Six guitar strings cross an upright blade that passes their vibration to the cone below; 1,500 blades a year. The blade stands in a slot 3.05 mm wide and 4 mm deep, cut right across a 58 mm disc. From the slot's floor and middle, bass to treble, string undersides lie at x = -27, -16.2, -5.4, 5.4, 16.2 and 27 mm and heights of 12.28, 12.74, 12.91, 12.79, 12.38 and 11.68 mm. Each must leave from a sharp line 1.5 mm toward the neck from the slot's middle. Behind it the strings fall toward the tail at up to 6°. Their diameters run from 1.42 to 0.33 mm, and together they press down with 87 N. The set-up bench must be able to lower all six by about a millimetre. A fixed hand rest passes overhead, 17.6 mm up at the outer strings.

Since the bench has to trim the height, the blade is maple, which sands easily, and its foot is plain: take wood off there and all six strings drop together. Nothing fixes it but the strings.

It is 3 mm thick, 0.05 mm less than the slot, so its front face falls on the line where the strings must leave. At 64 mm long it runs 5 mm past the outer strings. The top is curved to follow their heights, 0.7 mm above their undersides, which makes the blade 13.6 mm high in the middle and about 12 mm at the treble end.

Each string lies in a 90° V notch, which centres any gauge. The notches fall 8° toward the tail, more steeply than the strings' 6°, so a string bears on the front edge alone and doesn't buzz along the notch. The rear top edge is bevelled 1.5 mm.

The blade is routed lying on its side, then stood up for the notches.

The part in FreeCAD (millimetres):

```python
"""Saddle."""

import FreeCAD as App
import Part
from FreeCAD import Vector
from math import sqrt

SHELF_Z = -25
CONE_H = 25
BISCUIT_H = 7
SADDLE_SLOT = 4
BISCUIT_Z = SHELF_Z + CONE_H
SADDLE_L = 64
SADDLE_T = 3
SADDLE_FALL, SADDLE_BEVEL = 8, 1.5  # its V notches fall toward the tail more steeply than the strings, which so bear on the front edge alone
SCALE = 648
BOARD_L = 443
BOARD_R = 400
BOARD_T, END_T = 5.5, 8.5  # it thickens toward the bridge, which gives the neck its angle
FRET_H = 1.1
NOTCH_DEPTH = 0.7
GAUGES = [1.42, 1.14, 0.89, 0.66, 0.43, 0.33]  # bass to treble
SADDLE_PITCH = 10.8
NUT_ACTION = 0.3
ACTION, ACTION_STEP = 2.15, 0.06  # mean height over fret 12 at pitch; each string lies that much lower than its bass neighbour
CONE_SINK = 0.9  # the cone is drawn unloaded, and gives so much at pitch


def crown(x, y):
    """Height of the fingerboard's face."""
    return BOARD_T - (END_T - BOARD_T) * y / BOARD_L - BOARD_R + sqrt(BOARD_R**2 - x**2)


def saddle_seat(x):
    """Height of a string's underside at the saddle's front edge."""
    action = ACTION - ACTION_STEP * x / SADDLE_PITCH
    return crown(x, -SCALE) + FRET_H + 2 * action - NUT_ACTION + CONE_SINK


STRINGS = [i - 2.5 for i in range(6)]  # in pitches from the middle
SADDLE_SEATS = [(k * SADDLE_PITCH, saddle_seat(k * SADDLE_PITCH)) for k in STRINGS]
SADDLE_Z = BISCUIT_Z + BISCUIT_H - SADDLE_SLOT
SADDLE_VEES = [(x, z - SADDLE_Z - (sqrt(2) - 1) * d / 2) for (x, z), d in zip(SADDLE_SEATS, GAUGES)]  # roots of its 90 degree notches


def saddle_section():
    half = SADDLE_L / 2
    y = -SADDLE_T / 2
    right, middle, left = [Vector(x, y, saddle_seat(x) + NOTCH_DEPTH - SADDLE_Z) for x in (half, 0, -half)]
    sides = Part.makePolygon([left, Vector(-half, y, 0), Vector(half, y, 0), right])
    top = Part.Arc(right, middle, left).toShape()
    return Part.Face(Part.Wire(sides.Edges + [top]))


saddle = saddle_section().extrude(Vector(0, SADDLE_T, 0))
bevelled = [e for e in saddle.Edges if isinstance(e.Curve, Part.Circle) and e.CenterOfMass.y < 0]
saddle = saddle.makeChamfer(SADDLE_BEVEL, bevelled)
for x, z in SADDLE_VEES:
    reach = SADDLE_T + 1
    vee = Part.makePolygon([Vector(0, -reach, 0), Vector(3, -reach, 3), Vector(-3, -reach, 3), Vector(0, -reach, 0)])
    notch = Part.Face(vee).extrude(Vector(0, 2 * reach, 0))
    notch.rotate(Vector(0, 0, 0), Vector(1, 0, 0), SADDLE_FALL)
    notch.translate(Vector(x, SADDLE_T / 2, z))
    saddle = saddle.cut(notch)

result = saddle
Part.show(result)
```
